- The face to which users bolt their tools on a robot arm's last axis.
- Datum: back face, z = 0, on the reducer's carrier; tool toward +z. Angles run counter-clockwise seen from the tool.
- Tool side: ISO 9409-1-125-6-M10, with six M10 on Ø125 from 30°, a Ø10 dowel hole at 0° and a Ø80 H7 pilot.
- Carrier: pilot bore Ø60, 6 deep; six M10 on Ø102 from 45°; an 8 mm dowel, 10 proud, at radius 51, 315°; face O-ring of 70 bore.
- Grease must drain from radius 15 at 67.5°, with the tool in place.
- A 4 mm key at the rim, at 180°, sets zero.
- Load: 170 kg centred 300 mm ahead, so 500 N m of bending at rest; 1200 N m of torque at peak.
- Tools are changed often, in dust and spatter.
- 200 a year.

Threads that are used again and again, and a pilot that must not wear, call for a strong steel. I turn the flange from a sawn slice of 42CrMo4, then drill it in a jig.

It is 172 mm across and 27 mm thick. The tool threads stay blind, so a long screw can't press on the carrier. The carrier's screws are sunk 11 mm, so that their 10 mm heads lie below the tool face. Their circle is turned 15° from the tool's, which leaves about 5 mm of metal between a counterbore and the nearest tool thread.

Six screws at 40 kN each hold 6 × 40 × 0.15 × 0.051 = 1.8 kN m by friction, against 1.2 at peak. The dowel only sets the angle.

The drain runs radially from the rim at z = 9, under the pilot's floor at z = 19, and is closed by a flush plug. A groove in the back takes the key.

CAD program (build123d, mm):

```python
"""Tool flange."""

import math
from typing import NamedTuple
from build123d import *

STOCK = 3  # metal to cut off a face, unless its seat says otherwise
DRILL_POINT = 118
LEAD = 1  # lead-in chamfer of pilots and seats
SLIP = 0.04  # off the diameter of a pilot
ZERO_KEY = 4
PITCH = {3: 0.5, 4: 0.7, 5: 0.8, 6: 1, 8: 1.25, 10: 1.5, 12: 1.75, 16: 2, 20: 2.5}
CLEAR = {3: 3.4, 4: 4.5, 5: 5.5, 6: 6.6, 8: 9, 10: 11, 12: 13.5, 16: 17.5}


def face(way, x=0, y=0, z=0):
    """The plane through a point that looks along way. Upright planes have their own y up."""
    normal, across = {"+X": ((1, 0, 0), (0, 1, 0)), "-X": ((-1, 0, 0), (0, -1, 0)), "+Y": ((0, 1, 0), (-1, 0, 0)),
                      "-Y": ((0, -1, 0), (1, 0, 0)), "+Z": ((0, 0, 1), (1, 0, 0)), "-Z": ((0, 0, -1), (1, 0, 0))}[way]
    return Plane((x, y, z), x_dir=across, z_dir=normal)


def polar(radius, angle, x=0, y=0):
    return x + radius * math.cos(math.radians(angle)), y + radius * math.sin(math.radians(angle))


def ring(diameter, count, start=0):
    return [polar(diameter / 2, start + k * 360 / count) for k in range(count)]


def flipped(spots):
    """The same spots, seen from the other side."""
    return [(x, -y) for x, y in spots]


def corners_cut(corners):
    """For each corner (u, v) or (u, v, radius): where its arc begins, its middle and its end."""
    arcs = []
    for before, here, after in zip([corners[-1], *corners], corners, [*corners[1:], corners[0]]):
        at = Vector(here[:2])
        a, b = ((Vector(other[:2]) - at).normalized() for other in (before, after))
        radius, half = abs(here[2]) if len(here) > 2 else 0, math.radians(a.get_angle(b)) / 2
        leg = radius / math.tan(half)
        arcs.append((at + a * leg, at + (a + b).normalized() * (radius / math.sin(half) - radius) if radius else at, at + b * leg))
    return arcs


def outline(corners, plane=Plane.XY):
    """A closed outline through corners (u, v) or (u, v, radius); a radius under 0 gives a chamfer."""
    if sum(a[0] * b[1] - b[0] * a[1] for a, b in zip(corners, [*corners[1:], corners[0]])) < 0:
        corners = corners[::-1]
    arcs, edges = corners_cut(corners), []
    for k, (start, middle, end) in enumerate(arcs):
        following = (k + 1) % len(arcs)
        if (arcs[following][0] - end).dot(Vector(corners[following][:2]) - Vector(corners[k][:2])) <= 0:
            raise ValueError(f"no room for the radii between {corners[k]} and {corners[following]}")
        if (end - start).length:
            edges.append(Edge.make_three_point_arc(start, middle, end) if corners[k][2] > 0 else Edge.make_line(start, end))
        edges.append(Edge.make_line(end, arcs[following][0]))
    return plane.from_local_coords(Face(Wire(edges)))


def oval(d1, d2, apart, plane=Plane.XY):
    """Two circles, the second further along x, and their tangents."""
    lean = math.degrees(math.acos((d1 - d2) / 2 / apart))
    a, b = polar(d1 / 2, lean), polar(d2 / 2, lean, apart)
    with BuildSketch(plane) as sketch:
        with BuildLine():
            ThreePointArc(a, (-d1 / 2, 0), (a[0], -a[1]))
            Line((a[0], -a[1]), (b[0], -b[1]))
            ThreePointArc((b[0], -b[1]), (apart + d2 / 2, 0), b)
            Line(b, a)
        make_face()
    return sketch.sketch


def turned(corners, at=Plane.XY):
    """A solid of revolution about the z of a plane, from corners (radius, z) or (radius, z, fillet)."""
    with BuildPart() as solid:
        revolve(outline(corners, Plane(at.origin, x_dir=at.x_dir, z_dir=-at.y_dir)), Axis(at.origin, at.z_dir))
    return solid.part


class Seat(NamedTuple):
    """A machined face, with the metal over it cut away. Here each is the floor of a screw's counterbore."""
    face: Plane
    d: float
    hole: float = 0  # an opening in its middle from before the cut; none here, as the screw holes are drilled
    wall: float = 0  # depth of the bore; a pad has none
    stock: float = STOCK  # metal on the floor
    lead: float = 0
    second: tuple = ()  # an oval's other end: its diameter and distance

    def cutter(self):
        high = max(self.wall, self.stock) + 1
        if self.second:
            return Solid.extrude(oval(self.d, *self.second, self.face).face(), self.face.z_dir * high)
        r, top = self.d / 2, self.wall
        mouth = [(r, top - self.lead), (r + self.lead + 1, top + 1), (0, top + 1)] if self.lead else [(r, high), (0, high)]
        return turned([(0, 0), (r, 0), *mouth], self.face)


def spot_faces(plane, spots, d, depth):
    return [Seat(Plane(plane.from_local_coords((u, v, 0)), plane.x_dir, plane.z_dir), d, wall=depth, stock=depth) for u, v in spots]


class Groove(NamedTuple):
    """A zero mark, milled along the x of its floor. At the joint's zero a setting key slides into it through the slit of a plate on the reducer's case."""
    floor: Plane
    length: float
    depth: float

    def cutter(self):
        with BuildPart() as slot:
            with BuildSketch(self.floor):
                SlotCenterToCenter(self.length, ZERO_KEY)
            extrude(amount=self.depth + 1)
        return slot.part


class Holes(NamedTuple):
    """Like holes in one face, which looks at the drill. With thread, d is the thread's size and depth that of its core hole."""
    face: Plane
    spots: list
    d: float
    depth: float
    thread: float = 0
    reamed: bool = False
    fine: float = 0  # pitch, if it isn't coarse

    @property
    def pitch(self):
        return self.fine or PITCH[self.d]

    @property
    def drill(self):
        return round(self.d - self.pitch + 0.001, 1) if self.thread else self.d

    def places(self, lift=0):
        return [self.face.location * Pos(u, v, lift) for u, v in self.spots]

    def cutters(self):
        r, core, tip = self.d / 2, self.drill / 2, self.drill / 2 / math.tan(math.radians(DRILL_POINT / 2))
        thread = [(r, -self.thread), (core, -self.thread)] if self.thread else []
        hole = turned([(0, 0.5), (r, 0.5), *thread, (core, -self.depth), (0, -self.depth - tip)])
        return [hole.moved(place) for place in self.places()]

    def threads(self):
        return [{"male": False, "d": self.d, "pitch": self.pitch, "from": list(p.position), "to": list((p * Pos(0, 0, -self.thread)).position)}
                for p in self.places()] if self.thread else []


def tapped(plane, spots, size, depth, fine=0):
    """Threads that a screw may enter to depth, with room under it for the tap."""
    pitch = fine or PITCH[size]
    return Holes(plane, spots, size, math.ceil(depth + 2 * pitch) + math.ceil(2 * pitch), math.ceil(depth + 2 * pitch), fine=fine)


def cutters(*features):
    return [c for f in features for c in (f.cutters() if isinstance(f, Holes) else [f.cutter()])]


J6_SPOTS = ring(102, 6, 15)


class Dowel(NamedTuple):
    """A diamond pin that clocks a link on its carrier. Its lands bear across the radius, and along it the pilot alone locates."""
    d: int
    length: int
    proud: float
    radius: float
    angle: float

    @property
    def spot(self):
        return polar(self.radius, self.angle)

    def seat(self, plane):
        """The hole that its shank is pressed into, in a face that looks against the joint's z."""
        return Holes(plane, flipped([self.spot]), self.d - DOWEL_PRESS, self.length - self.proud + 3, reamed=True)

    def socket(self, plane):
        return Holes(plane, [self.spot], self.d, self.proud + 3, reamed=True)


DOWEL_PRESS = 0.03
DOWELS = {1: Dowel(10, 30, 12, 145, 0), 2: Dowel(10, 30, 12, 133, 63), 3: Dowel(10, 30, 12, 112, 90), 4: Dowel(10, 30, 12, 78, 15),
          5: Dowel(8, 24, 10, 57, 20), 6: Dowel(8, 24, 10, 51, 45)}
PLUG_SIZE, DRAIN_SIZE = 8, 12  # flush plugs, M8 x 1 and M12 x 1.5; this flange's drain takes the M8
FLUSH = {PLUG_SIZE: (1, 8), DRAIN_SIZE: (1.5, 10)}  # pitch and length of their DIN 906 plugs


def grease_way(plane, depth, size=PLUG_SIZE):
    """A long passage, closed by a flush plug."""
    pitch, length = FLUSH[size]
    return Holes(plane, [(0, 0)], size, depth, length + 4 * pitch, fine=pitch)


def radial(radius, angle, z):
    """The plane that touches a cylinder about z."""
    return Plane((*polar(radius, angle), z), x_dir=(0, 0, 1), z_dir=(*polar(1, angle), 0))


FLANGE_D, FLANGE_THICK = 172, 27
FLANGE_SPIGOT, FLANGE_PILOT, FLANGE_PILOT_DEPTH, FLANGE_CIRCLE, FLANGE_SINK = 60, 80, 8, 125, 11
FLANGE_FACE = face("+Z", z=FLANGE_THICK)
FLANGE_PROFILE = [(0, -5), ((FLANGE_SPIGOT - SLIP) / 2 - LEAD, -5), ((FLANGE_SPIGOT - SLIP) / 2, -4), ((FLANGE_SPIGOT - SLIP) / 2, 0), (FLANGE_D / 2 - 1, 0),
                  (FLANGE_D / 2, 1), (FLANGE_D / 2, FLANGE_THICK - 2),
                  (FLANGE_D / 2 - 2, FLANGE_THICK), (FLANGE_PILOT / 2 + LEAD, FLANGE_THICK), (FLANGE_PILOT / 2, FLANGE_THICK - LEAD),
                  (FLANGE_PILOT / 2, FLANGE_THICK - FLANGE_PILOT_DEPTH), (0, FLANGE_THICK - FLANGE_PILOT_DEPTH)]
FLANGE_SINKS = spot_faces(FLANGE_FACE.offset(-FLANGE_SINK), flipped(J6_SPOTS), 17.5, FLANGE_SINK)
FLANGE_SCREW_HOLES = Holes(FLANGE_FACE.offset(-FLANGE_SINK), flipped(J6_SPOTS), CLEAR[10], FLANGE_THICK - FLANGE_SINK + 3)
J6_DRAIN_R, J6_DRAIN_ANGLE = 15, 67.5
J6_DRAIN = grease_way(radial(FLANGE_D / 2, J6_DRAIN_ANGLE, 9), FLANGE_D / 2 - J6_DRAIN_R - 1)
FLANGE_DOWEL_HOLE = DOWELS[6].socket(face("-Z"))
FLANGE_HOLES = [FLANGE_SCREW_HOLES, tapped(FLANGE_FACE, ring(FLANGE_CIRCLE, 6, 30), 10, 15), Holes(FLANGE_FACE, [(FLANGE_CIRCLE / 2, 0)], 10, 14, reamed=True),
                FLANGE_DOWEL_HOLE, J6_DRAIN, Holes(face("-Z", z=-5), [polar(J6_DRAIN_R, -J6_DRAIN_ANGLE)], 6, 14)]
FLANGE_ZERO = Groove(face("-Z", 2 - FLANGE_D / 2, 0, 3), 12, 3)

with BuildPart() as flange:
    add(turned(FLANGE_PROFILE))
    add(cutters(*FLANGE_SINKS, *FLANGE_HOLES, FLANGE_ZERO), mode=Mode.SUBTRACT)

result = flange.part
```
